- Carries both ends of a leaning axle, on which a nest of rings turns. Datum: the nest's centre, with angles measured from the axle's upper end.
- The largest ring sweeps a radius of 155 mm.
- At 0 and 180 degrees, bushes with 6.9 mm spigots pass right through. Their shoulders sit at 162.95 mm radius and their outer ends at 175 mm.
- At 156.5 degrees, straight below the centre, it rests in a post's saddle of 6.05 mm radius, bottom at 175.05 mm. A 4 mm pin passes through into the post.
- Each end takes an ornament with a plug 9.1 mm across and 10 mm long.
- Load: 100 N straight down on the upper ornament, 15 mm from the post's axis on the bowed side.
- Mass: 0.35 kg at most.
- Dark, for dry rooms. 200 a year.

The bushes and saddle call for a round section 12 mm across on a 169 mm radius. Solid bar would weigh 0.53 kg; tube with a 1.5 mm wall weighs 0.23 kg.

- **Half circle:** it bows round one side only and leaves the rings open to the hand on the other.
- **Strength:** at the widest point the load gives 100 N × 154 mm / 116 mm³ = 133 MPa. Where the upper bush hole cuts both walls it is about 160 MPa. S355 leaves a factor of two.
- **Ends:** the arc runs 5 degrees past each pole, then 16 mm straight. The sockets, 9.2 mm across and 11 mm deep, lie wholly in the straight part, so the round plugs fit.
- **Holes:** 7 mm for the bushes and 4.1 mm for the pin, each with 0.1 mm for braze.

The tube is rolled, then drilled in one jig, which keeps the pole holes in line. It is blackened after brazing.

The part in CadQuery (millimetres):

```python
"""Meridian. About the nest's centre, with the axle along z, upper end up."""

from math import cos, radians, sin
import cadquery as cq

TILT = 23.5
JOINT_GAP = 0.1  # for braze and solder
MERIDIAN_R, TUBE_D = 169, 12
TUBE_WALL = 1.5
OVERRUN, END_STRAIGHT = 5, 16
BUSH_HOLE = 7
SOCKET_D, SOCKET_L = 9.2, 11  # each end is drilled round for its finial
PIN_D = 4
PIN_HOLE = PIN_D + JOINT_GAP


def tube_end(pole):
    """Plane on the meridian's upper (1) or lower (-1) end, z pointing out of the tube."""
    way = cq.Vector(-cos(radians(OVERRUN)), 0, -pole * sin(radians(OVERRUN)))
    tangent_point = cq.Vector(-sin(radians(OVERRUN)), 0, pole * cos(radians(OVERRUN))) * MERIDIAN_R
    return cq.Plane(tangent_point + way * END_STRAIGHT, xDir=(0, 1, 0), normal=way)


TUBE_HOLES = {0: BUSH_HOLE, 180: BUSH_HOLE, 180 - TILT: PIN_HOLE}

top, bottom = tube_end(1), tube_end(-1)
a, b = (end.origin - end.zDir * END_STRAIGHT for end in (top, bottom))
path = (
    cq.Workplane("XZ")
    .moveTo(top.origin.x, top.origin.z)
    .lineTo(a.x, a.z)
    .threePointArc((MERIDIAN_R, 0), (b.x, b.z))
    .lineTo(bottom.origin.x, bottom.origin.z)
)
meridian = (
    cq.Workplane(top)
    .circle(TUBE_D / 2)
    .circle(TUBE_D / 2 - TUBE_WALL)
    .sweep(path)
)
for angle, d in TUBE_HOLES.items():
    drill = (
        cq.Workplane("XY", origin=(0, 0, MERIDIAN_R))
        .circle(d / 2)
        .extrude(TUBE_D, both=True)
        .rotate((0, 0, 0), (0, 1, 0), angle)
    )
    meridian = meridian.cut(drill)
for end in (top, bottom):
    meridian = meridian.cut(cq.Workplane(end).circle(SOCKET_D / 2).extrude(-SOCKET_L))

result = meridian
```
